Lower half of a pool robot's sealed housing, 50,000 a year; 15 kPa outside, chlorinated water. Datum: floor under the centre, mm.

- Lid: flat joint face, 96 high, with a spigot Ø94.2 that reaches 3 down into the cup; O-ring 100 x 2.5; six 2.9 screws at radius 59, from 0°; keyway at 30°, 2.6 wide.
- Tray's well: 45° lip, Ø94.6 at 11 high, to be shut; Ø98 to 99 between ribs above.
- Filter ring: radius 55 to 61, 64.5 high; hold it down.
- Battery: 38 x 38 x 71 along Y, centred at x = -2, from 23.5 high. Strap: four 2.9 screws at ±26, ±22 from its centre, 27 high.
- Push switch at x = 27.5: 19 mm thread, flats 17.8; stop face 19.7 high, met by a shim Ø28, 1 thick, on the switch's head. Its Ø31 boot seals at 21.
- Charging at x = -37.5: pins Ø2, 7 apart, collars against 25 high; keyed socket 9 x 16, mouth at 15. Its cover screws on at x = -17, size 2.2.

Everything the owner touches on the housing is on its underside, so switch seat, charging socket and battery cradle are moulded into one ABS cup.

Walls are 2.5 mm, and 2.2 mm over the charging recess. With the base taken as a plain clamped disc of 47 mm radius, 15 kPa gives 0.75 x 0.015 x 47² / 2.5² = 4 MPa, or 5 MPa were it 2.2 mm throughout.

The O-ring lies in an unbroken groove, 1.95 mm deep, which squeezes it 22%. The screws are outside the ring, so their holes need no seals.

A 45° cone round the foot shuts the tray's well and centres the cup. Six fins reach down to the filter's ring and hold it; one also rises as the key for the lid.

The switch hole has flats, so the switch cannot turn with its nut. A raised land stops it at a fixed depth, which limits how far the boot's lip is squeezed. The charging pins press in from outside, up to their collars, so the plug cannot push them in. A well behind them takes sealing resin.

The part in FreeCAD (millimetres):

```python
"""Power cover."""

import FreeCAD as App
import Part
from FreeCAD import Vector
from math import cos, radians, tan

DRAFT, FINE_DRAFT = 1.0, 0.6  # degrees: on walls; on ribs, bores and deep cores
WALL = 2.5
CORNER = 1  # inside corners between walls
PLAY = 0.2  # at each end of the battery
PILOT = {2.2: 1.7, 2.9: 2.4, 4.2: 3.4}  # cored holes for thread-forming screws
CLEAR = {2.2: 2.5, 2.9: 3.3, 4.2: 4.6}
BOSS_D = 6.6
WELL_LIP_R = 47.3
SEAT_GAP = 0.03  # a side, between the cup's cone and the lip of the tray's well
FILTER_Z = 64.5
FINS = 6
FIN_START = 30
POD_Z, POD_R = 11, 48.5
SWITCH_X, SWITCH_DISH_D, BOOT_D = 27.5, 37, 31
PORT_X, PORT_EDGE, PORT_BAY_R, PORT_BAY_W, PORT_Z, PORT_STRAP_X, PORT_STRAP_W = -37.5, -30.5, 45.5, 50, 15, -11.5, 9.5
SOCKET_L, SOCKET_W, SOCKET_Z, PORT_PITCH, PORT_PIN_D, PORT_SCREW_X = 9, 16, 25, 7, 2, -17
SWITCH_SEAT_Z = 21
BOOT_LIP = 1.7
BOOT_SQUEEZE = 0.4
SWITCH_LAND_R, SWITCH_LAND_Z = 11.6, SWITCH_SEAT_Z - BOOT_LIP + BOOT_SQUEEZE
POTTING_L, POTTING_W, POTTING_H = 5.6, 13, 3.5
JOINT_Z = 96
POD_TOP_R = 49.8
POD_SCREW_R = 59
LID_T = 3
FIN_R, FIN_T, KEY_L = 60.5, 2.2, 3
ORING_BORE, ORING_CORD, ORING_GROOVE = 100, 2.5, (3.4, 1.95)
CELL_D, PACK_L, PACK_X, PACK_Z = 19, 71, -2, 23.5  # four 18650 cells at their largest, with sleeve and protection board
PACK_W = 2 * CELL_D
STRAP_Y = 22
STRAP_HOLE = 26
STRAP_Z = 27


def lean(height, angle=DRAFT):
    return height * tan(radians(angle))


def around(shape, count, start=0):
    """Copies of a shape, evenly turned about Z."""
    return [shape.rotated(Vector(0, 0, 0), Vector(0, 0, 1), start + 360 * i / count) for i in range(count)]


def outline(*corners, inset=0):
    """A closed wire through corners (u, v) or (u, v, radius); an inset needs them counterclockwise."""
    points = [Vector(corner[0], corner[1], 0) for corner in corners]
    ways = [(b - a).normalize() for a, b in zip(points, points[1:] + points[:1])]
    runs = []
    for i, (u, v, *radius) in enumerate(corners):
        before, after = ways[i - 1], ways[i]
        inward = Vector(-before.y - after.y, before.x + after.x, 0)
        point = points[i] + inward * (inset / (1 + before.dot(after)))
        if radius:
            r, half = radius[0] - inset, before.getAngle(after) / 2
            middle = point + (after - before).normalize() * (r / cos(half) - r)
            runs.append((point - before * (r * tan(half)), middle, point + after * (r * tan(half))))
        else:
            runs.append((point,))
    edges = []
    for run, following in zip(runs, runs[1:] + runs[:1]):
        if len(run) == 3:
            edges.append(Part.Arc(*run).toShape())
        edges.append(Part.LineSegment(run[-1], following[0]).toShape())
    return Part.Wire(edges)


def turned(*corners):
    """A section of (radius, height) revolved about Z."""
    section = Part.Face(outline(*corners)).rotated(Vector(0, 0, 0), Vector(1, 0, 0), 90)
    return section.revolve(Vector(0, 0, 0), Vector(0, 0, 1), 360)


def drafted(corners, z0, z1, angle=DRAFT):
    """A plan, true at z0, extruded to z1 and narrowing on the way."""
    near = outline(*corners).translated(Vector(0, 0, z0))
    far = outline(*corners, inset=lean(abs(z1 - z0), angle)).translated(Vector(0, 0, z1))
    return Part.makeLoft([near, far], True, True)


def post(d, z0, z1, angle=FINE_DRAFT):
    """A round boss or core pin, d across at z0."""
    return turned((0, z0), (d / 2, z0), (d / 2 - lean(abs(z1 - z0), angle), z1), (0, z1))


def block(x0, x1, y0, y1, z0, z1, angle=FINE_DRAFT, corner=0):
    """A rib, pad or pocket, true to size at z0."""
    radius = (corner,) if corner else ()
    return drafted([(x, y, *radius) for x, y in ((x0, y0), (x1, y0), (x1, y1), (x0, y1))], z0, z1, angle)


def inside_corners(part, z, least=100):
    """The edges where walls stand on the floors at a height; faces under the least area are left out."""
    flats = [face for face in part.Faces if isinstance(face.Surface, Part.Plane) and abs(face.normalAt(0, 0).z) > 0.9999
             and abs(face.CenterOfMass.z - z) < 0.01 and face.Area > least]
    feet = [edge for face in part.Faces if face.CenterOfMass.z > z + 0.01 for edge in face.Edges]
    return [edge for flat in flats for edge in flat.Edges if any(edge.isSame(foot) for foot in feet)]


POD_IN_R = POD_TOP_R - WALL


def port_bay(z0, z1, grow=0):
    """The T-shaped recess of the port's cover."""
    edge, end = PORT_EDGE + grow, PORT_STRAP_X + grow
    bay, strap = PORT_BAY_W / 2 + grow, PORT_STRAP_W / 2 + 0.3 + grow
    tee = drafted([(-POD_R - 5, -bay), (edge, -bay, 3), (edge, -strap), (end, -strap, 1),
                   (end, strap, 1), (edge, strap), (edge, bay, 3), (-POD_R - 5, bay)], z0, z1)
    return tee.common(post(2 * (PORT_BAY_R + 2 * grow), z0, z1, DRAFT))


def socket_plan(gap=0):
    """The charging socket, keyed by a rib."""
    x, y = SOCKET_L / 2 - gap, SOCKET_W / 2 - gap
    corners = [(x, -y, 1), (x, y, 1), (-x, y, 1), (-x, 1.1 + gap), (1.8 - x, 1.1 + gap), (1.8 - x, -1.1 - gap), (-x, -1.1 - gap), (-x, -y, 1)]
    return [(PORT_X + u, v, *radius) for u, v, *radius in corners]


def barrel(z0, z1, gap=0):
    """The switch's thread, with its two flats."""
    width = SWITCH_FLATS + 2 * gap
    flats = Part.makeBox(width, 2 * SWITCH_BARREL, z1 - z0, Vector(-width / 2, -SWITCH_BARREL, z0))
    return Part.makeCylinder(SWITCH_BARREL / 2 + gap, z1 - z0, Vector(0, 0, z0)).common(flats)


def potting_well(wall=0):
    """Round the charging pins' tails."""
    x, y, top = POTTING_L / 2 + wall, POTTING_W / 2 + wall, SOCKET_ROOF + POTTING_H
    return block(PORT_X - x, PORT_X + x, -y, y, SOCKET_ROOF, top, DRAFT if wall else -DRAFT, 1 + wall)


POD_FLOOR, SOCKET_ROOF = POD_Z + WALL, SOCKET_Z + 3
PORT_PINS = [(PORT_X, -PORT_PITCH / 2), (PORT_X, PORT_PITCH / 2)]
STRAP_HOLES = [(PACK_X + x, y) for x in (-STRAP_HOLE, STRAP_HOLE) for y in (-STRAP_Y, STRAP_Y)]


def make_power_cover():
    """The pod's cup, whose base shows from below; the cone round it shuts the tray's well."""
    flange, mean, (groove_w, groove_h) = JOINT_Z - 4, (ORING_BORE + ORING_CORD) / 2, ORING_GROOVE
    heel = WELL_LIP_R - SEAT_GAP
    at_switch, at_port_screw = Vector(SWITCH_X, 0, 0), Vector(PORT_SCREW_X, 0, 0)

    rib = block(-STRAP_HOLE - 2, STRAP_HOLE, -1.2, 1.2, POD_Z + 1, STRAP_Z)
    cradle = Part.makeCompound([rib.translated(Vector(PACK_X, y, 0)) for y in (-STRAP_Y, STRAP_Y)])
    for body in make_battery():
        cradle = cradle.cut(body.translated(Vector(PACK_X, 0, PACK_Z)))
    cradle = cradle.removeSplitter()

    fittings = port_bay(POD_Z + 1, PORT_Z + 2.2, 2.2)
    fittings = fittings.fuse(block(-POD_R - 2, PORT_X + SOCKET_L / 2 + 2.4, -SOCKET_W / 2 - 2.4, SOCKET_W / 2 + 2.4, POD_Z + 1, SOCKET_ROOF))
    fittings = fittings.cut(block(-POD_R - 3, PORT_X - SOCKET_L / 2 - 2, -SOCKET_W / 2 + 0.5, SOCKET_W / 2 - 0.5, SOCKET_ROOF, PORT_Z + 2.2)).removeSplitter()
    fittings = fittings.fuse(potting_well(1.8)).removeSplitter()
    fittings = fittings.cut(potting_well())
    fittings = fittings.fuse(post(5.4, PORT_Z, PACK_Z - 0.5).translated(at_port_screw)).removeSplitter()
    switch_post = post(BOOT_D + 4.6, POD_Z + 1, SWITCH_SEAT_Z + WALL, DRAFT)
    switch_post = switch_post.fuse(block(10, POD_R, -9, 9, POD_Z + 1, SWITCH_SEAT_Z + WALL)).removeSplitter()
    stops = []
    for x in (-CELL_D / 2, CELL_D / 2):
        stop = block(x - 1.1, x + 1.1, PACK_L / 2 + PLAY, POD_R + 5, POD_Z + 1, PACK_Z + PACK_W - 8)
        stops += [copy.translated(Vector(PACK_X, 0, 0)) for copy in around(stop, 2)]
    floor = post(2 * POD_R + 20, POD_Z + 1, POD_FLOOR, 0)
    for body in [switch_post.translated(at_switch), cradle, *stops, floor]:
        fittings = fittings.fuse(body)
    fittings = fittings.removeSplitter()
    fittings = fittings.makeFillet(CORNER, inside_corners(fittings, POD_FLOOR))
    fittings = fittings.common(turned((0, POD_Z), (POD_R - 1.2, POD_Z), (POD_TOP_R - 1.2, flange), (0, flange)))

    boss = post(BOSS_D + 0.2, POD_Z + 1, STRAP_Z)
    bosses = []
    for x, y in STRAP_HOLES:  # each boss has its seam inside the cradle's rib
        seam = 0 if x < PACK_X else 180
        bosses.append(boss.rotated(Vector(0, 0, 0), Vector(0, 0, 1), seam).translated(Vector(x, y, 0)))
    bosses = Part.makeCompound(bosses).cut(port_bay(POD_Z, PORT_Z + 1, 1))

    # the outside has its seam under a fin, the inside at the switch
    cup = turned((0, POD_Z), (heel, POD_Z), (POD_R, POD_Z + POD_R - heel), (POD_TOP_R, flange, 1), (mean + 4.2, flange), (mean + 4.3, JOINT_Z), (0, JOINT_Z))
    cup = cup.rotated(Vector(0, 0, 0), Vector(0, 0, 1), FIN_START)
    cup = cup.cut(turned((0, POD_FLOOR), (POD_R - WALL, POD_FLOOR, 1.2), (POD_IN_R, JOINT_Z - 0.6), (POD_IN_R + 0.4, JOINT_Z), (0, JOINT_Z)))
    cup = cup.fuse(fittings).removeSplitter()
    cup = cup.cut(port_bay(POD_Z, PORT_Z))
    cup = cup.fuse(bosses).removeSplitter()
    for x, y in STRAP_HOLES:
        cup = cup.cut(post(PILOT[2.9], STRAP_Z, PORT_Z + 2.2).translated(Vector(x, y, 0)))

    # they stand on the fine filter's ring
    fins = around(block(POD_R, FIN_R, -FIN_T / 2, FIN_T / 2, JOINT_Z, FILTER_Z), FINS, FIN_START)
    # the key, so that each lead comes to its socket
    key = around(block(FIN_R - KEY_L, FIN_R, -FIN_T / 2, FIN_T / 2, JOINT_Z, JOINT_Z + LID_T), 1, FIN_START)
    cup = cup.multiFuse(fins + key).removeSplitter()
    cup = cup.cut(turned((mean - groove_w / 2, JOINT_Z), (mean - groove_w / 2, JOINT_Z - groove_h, 0.5), (mean + groove_w / 2, JOINT_Z - groove_h, 0.5), (mean + groove_w / 2, JOINT_Z)))
    lug = drafted([(mean + 3, -6), (POD_SCREW_R + 4.5, -4.5, 4), (POD_SCREW_R + 4.5, 4.5, 4), (mean + 3, 6)], JOINT_Z, flange)
    cup = cup.multiFuse(around(lug, 6)).removeSplitter()
    for hole in around(post(CLEAR[2.9], flange, JOINT_Z).translated(Vector(POD_SCREW_R, 0, 0)), 6):
        cup = cup.cut(hole)

    cup = cup.cut(drafted(socket_plan(), PORT_Z, SOCKET_Z, FINE_DRAFT))
    for x, y in PORT_PINS:
        cup = cup.cut(post(PORT_PIN_D - 0.03, SOCKET_Z, SOCKET_ROOF, 0).translated(Vector(x, y, 0)))
    cup = cup.cut(post(PILOT[2.2], PORT_Z, PACK_Z - 2.2).translated(at_port_screw))
    # the land stops the switch, and the hole's flats keep it from turning with its nut
    dish = turned((0, POD_Z), (SWITCH_DISH_D / 2, POD_Z), (BOOT_D / 2, POD_Z + 1.5), (BOOT_D / 2 - 0.1, SWITCH_SEAT_Z, 0.5),
                  (SWITCH_LAND_R + 0.1, SWITCH_SEAT_Z, 0.3), (SWITCH_LAND_R, SWITCH_LAND_Z), (0, SWITCH_LAND_Z))
    cup = cup.cut(dish.translated(at_switch))
    cup = cup.cut(barrel(SWITCH_LAND_Z, PACK_Z, 0.1).translated(at_switch))
    return cup.removeSplitter()


SWITCH_BARREL = 19
SWITCH_FLATS = 17.8


def make_battery():
    """Four cells in a shrink sleeve, as a list of overlapping bodies."""
    cells = [Part.makeCylinder(CELL_D / 2, PACK_L, Vector(x, -PACK_L / 2, z), Vector(0, 1, 0))
             for x in (-CELL_D / 2, CELL_D / 2) for z in (CELL_D / 2, 3 * CELL_D / 2)]
    width = PACK_W - 3
    sleeve = Part.makeBox(width, PACK_L, width, Vector(-width / 2, -PACK_L / 2, 1.5))
    sleeve = sleeve.makeFillet(CELL_D / 2 - 1, [edge for edge in sleeve.Edges if edge.BoundBox.YLength > 1])
    return cells + [sleeve]


result = make_power_cover()
Part.show(result)
```
